Four leads leave a motor through a plastic trough in its side. Design the piece that closes the trough and keeps a 10 N pull on the leads from reaching their solder joints.

Heights are from the stator's end face, y is the distance from the motor's axis. The leads are 0.9 mm thick, side by side at 1 mm pitch, and lie from height 0.6 to 1.5. The trough is 4 mm wide inside and 5.2 mm outside, with walls up to 1.9. Ears 0.5 mm wide stick out from its sides between y 18.4 and 19. A circuit board ends at y 16. When the motor is closed, the floor of a notch in the metal cap comes down to height 2.85; the notch is 6.9 mm wide. Before that, the piece must stay on by itself while the stator is handled.

Warm, dry and dusty surroundings. The mould opens in one line. 50,000 a year.

The cap supplies the clamping force, so the clip only has to pass it to the leads. PA6 is tough at this size and won't cut their insulation.

The roof is 0.8 mm thick and ends at 2.85 mm, where the notch's floor meets it. Its underside is at 2.05 mm, clear of the trough's walls by 0.15 mm, so the force goes into the leads and the walls can't hold the cap off its seat.

A rounded rib across the roof comes down to 1.3 mm and presses 0.2 mm into all four leads. The grip it gives must be measured.

Two legs stand 5.12 mm apart and hold the 5.2 mm trough until the cap is on. They end at y 18.4, behind the trough's ears, which stop the clip from following the leads. It starts at y 16.5, 0.5 mm from the board, and is 6.6 mm wide to enter the notch. Roof, legs and rib release in one line.

The model, in CadQuery:

```python
"""Lead clip. Built from the stack's face, like the trough that it closes."""

import cadquery as cq

BODY_LENGTH = 15.3
SHEET = 0.5
STACK_FRONT, STACK_SHEETS = 4, 14
STACK_LENGTH = STACK_SHEETS * SHEET
STACK_REAR = STACK_FRONT + STACK_LENGTH
REAR_SHOULDER = BODY_LENGTH - STACK_REAR
NOTCH_FLOOR = 1.45
WALL = 0.6
FLANGE_TOP = 1.9
TROUGH_INSIDE = 4
TROUGH_END = 19
TROUGH_WIDTH = TROUGH_INSIDE + 2 * WALL
CLIP_WIDTH, CLIP_END, CLIP_FOOT = 6.6, 18.7, 0.2
CLIP_START, CLIP_LEAD_IN, CLIP_TIGHT = 16.5, 0.15, 0.08  # its legs grip the trough until the cap is on
CLIP_LEG = TROUGH_END - WALL - CLIP_START
CLIP_ROOF = FLANGE_TOP + 0.15  # clear of the trough's walls, so that the cap always seats on the stack
CLIP_TOP = REAR_SHOULDER - NOTCH_FLOOR
RIB_AT, RIB_WIDTH, RIB_LENGTH, RIB_R, LEAD_PINCH = 16.9, 0.8, 3.8, 0.25, 0.2
LEAD_D = 0.9

clip = (
    cq.Workplane("XY", origin=(0, CLIP_START, CLIP_ROOF))
    .box(CLIP_WIDTH, CLIP_END - CLIP_START, CLIP_TOP - CLIP_ROOF, centered=(True, False, False))
    .edges("|Z and >Y")
    .fillet(CLIP_END - TROUGH_END + WALL)
)

# legs
leg_inside = (TROUGH_WIDTH - CLIP_TIGHT) / 2
leg = (
    cq.Workplane("XZ", origin=(0, CLIP_START, 0))
    .polyline([
        (leg_inside, CLIP_ROOF),
        (leg_inside, CLIP_FOOT + CLIP_LEAD_IN),
        (leg_inside + CLIP_LEAD_IN, CLIP_FOOT),
        (CLIP_WIDTH / 2, CLIP_FOOT),
        (CLIP_WIDTH / 2, CLIP_ROOF),
    ])
    .close()
    .extrude(-CLIP_LEG)
)
clip = clip.union(leg).union(leg.mirror("YZ"))

# rib
rib = (
    cq.Workplane("XY", origin=(0, RIB_AT, CLIP_ROOF))
    .rect(RIB_LENGTH, RIB_WIDTH)
    .extrude(WALL + LEAD_D - LEAD_PINCH - CLIP_ROOF)
    .faces("<Z")
    .edges("|X")
    .fillet(RIB_R)
)

result = clip.union(rib)
```
